An arm of a heavy drone is bolted to the outside of a box rail with 2 mm walls, and this part takes the screws inside the rail, where no spanner reaches. Measured from the middle of the pattern, four M6 screws come through at 19 mm either side, 20 mm up and 6 mm down, and two 8 mm spring pins at 20 mm up and down; all reach 5 mm past the wall, and each pin carries up to 5.6 kN across it. The rail is 56 mm high inside, and leads run behind, so the part may be 7 mm deep at most; 400 a year are needed, for outdoor use. A nylon bush, slid in from the rail's end, carries the part to its place, holds it behind the holes while the screws start and walls it off from the leads.

The threads must hold in 5 mm of depth, so the plate is steel: S235, 6 mm thick, laser-cut, tapped and zinc-plated. Screw tips end 1 mm short of its back and can't touch the leads.

It is 55.6 mm high, 0.4 mm less than the rail's inside, so it slides in from the end and can't turn while the screws start. At 52 mm long it leaves 4 mm from each thread's edge to the plate's end.

The two pin holes matter as much as the threads. The pins' ends stand in 5 mm of steel behind the 2 mm wall, which helps to keep them square under 5.6 kN.

The middle carries nothing, so a 22 mm square window takes weight out and still leaves 5 mm of metal to the nearest holes.

CAD program (CadQuery, mm):

```python
"""Nut plate. Lies inside the rail, so that the screws don't crush it; their tips end within it."""

import cadquery as cq

RAIL_H = 60
RAIL_WALL = 2
SIDE_SCREWS = [(x, z) for x in (207, 245) for z in (-10, -36)]
CORNER_PIN = (8, 18)  # two of these here and two elsewhere take an arm's moment into the frame, up to 5.6 kN each at full thrust
SIDE_PINS = [(226, z) for z in (-10, -50)]
PRINT_PLAY = 0.2
NUT_PLATE = (52, RAIL_H - 2 * (RAIL_WALL + PRINT_PLAY), 6)
SIDE_MIDDLE = (SIDE_PINS[0][0], -RAIL_H / 2)
NUT_PLATE_HOLES, NUT_PLATE_PINS = ([(x - SIDE_MIDDLE[0], z - SIDE_MIDDLE[1]) for x, z in places] for places in (SIDE_SCREWS, SIDE_PINS))

window = cq.Workplane("XY").rect(22, 22).extrude(NUT_PLATE[2]).edges("|Z").fillet(4)

result = (
    cq.Workplane("XY")
    .box(*NUT_PLATE, centered=(True, True, False))
    .edges("|Z")
    .fillet(5)
    .cut(window)
    .faces(">Z")
    .workplane(origin=(0, 0, 0))
    .pushPoints(NUT_PLATE_HOLES)
    .hole(6)
    .pushPoints(NUT_PLATE_PINS)
    .hole(CORNER_PIN[0])
)
```
